- Brings the light of a status lamp on a circuit board to the front face of an electronics module, where it is read from the aisle.
- Measured from the lamp's centre at the board's surface:
  - the lamp shines straight up and needs 1.5 mm of height;
  - a socket surrounds it, up to 9 mm; it is 3.2 mm square at the top and narrows to 3.04 mm at the board;
  - a metal plate stands 5 mm ahead, with a 4.9 mm hole centred 10.5 mm up;
  - the front face is 35 mm ahead, with an opening 3.2 wide, from 9 to 12 mm up;
  - the case's other half closes down on the opening at 12 mm.
- No load beyond handling; up to 60 °C.
- 30,000 a year.

The light has to turn once, from up to forward, and a solid clear bar does that without a mirror coating. Polycarbonate bears the heat, and its critical angle is about 39°, so a face at 45° totally reflects the light that comes straight up the bar.

The bar is 3 mm square. That leaves 0.1 mm a side at the socket's mouth and 0.03 mm at the bar's foot, and its 4.2 mm diagonal passes the 4.9 mm hole. The upright starts 1.5 mm above the board, just over the lamp, and tops out at 12 mm. The level arm runs 36.5 mm from the back of the upright and ends flush with the front face.

It needs no fastener: the socket holds the foot, and the two case halves trap the front end.

It is moulded with the gate on the underside of the level arm, halfway along, away from the mirror face and both ends, which are polished. On the foot, the gate's stub would jam in the socket; on the arm, trimmed to 0.5 mm, it passes the plate's hole.

CAD program (CadQuery, mm):

```python
"""Light pipe. Stands over the lamp; a face at 45 degrees turns the light to the front.

x points to the front and y up; the origin is 1.5 behind the lamp's centre and 12 above the board.
"""

import cadquery as cq

LENGTH = 370
THICK = 40
MID = THICK / 2
BOARD_T = 2
BOARD_Z = 6
DECK = BOARD_Z + BOARD_T
PIPE = 3
LED_X = 335
LED_ROOM = 1.5

drop, run = MID - DECK - LED_ROOM, LENGTH - LED_X + PIPE / 2
pipe = (
    cq.Workplane("XY")
    .polyline([(0, -drop), (PIPE, -drop), (PIPE, -PIPE), (run, -PIPE), (run, 0), (PIPE, 0), (0, -PIPE)])
    .close()
    .extrude(PIPE / 2, both=True)
)

result = pipe
```
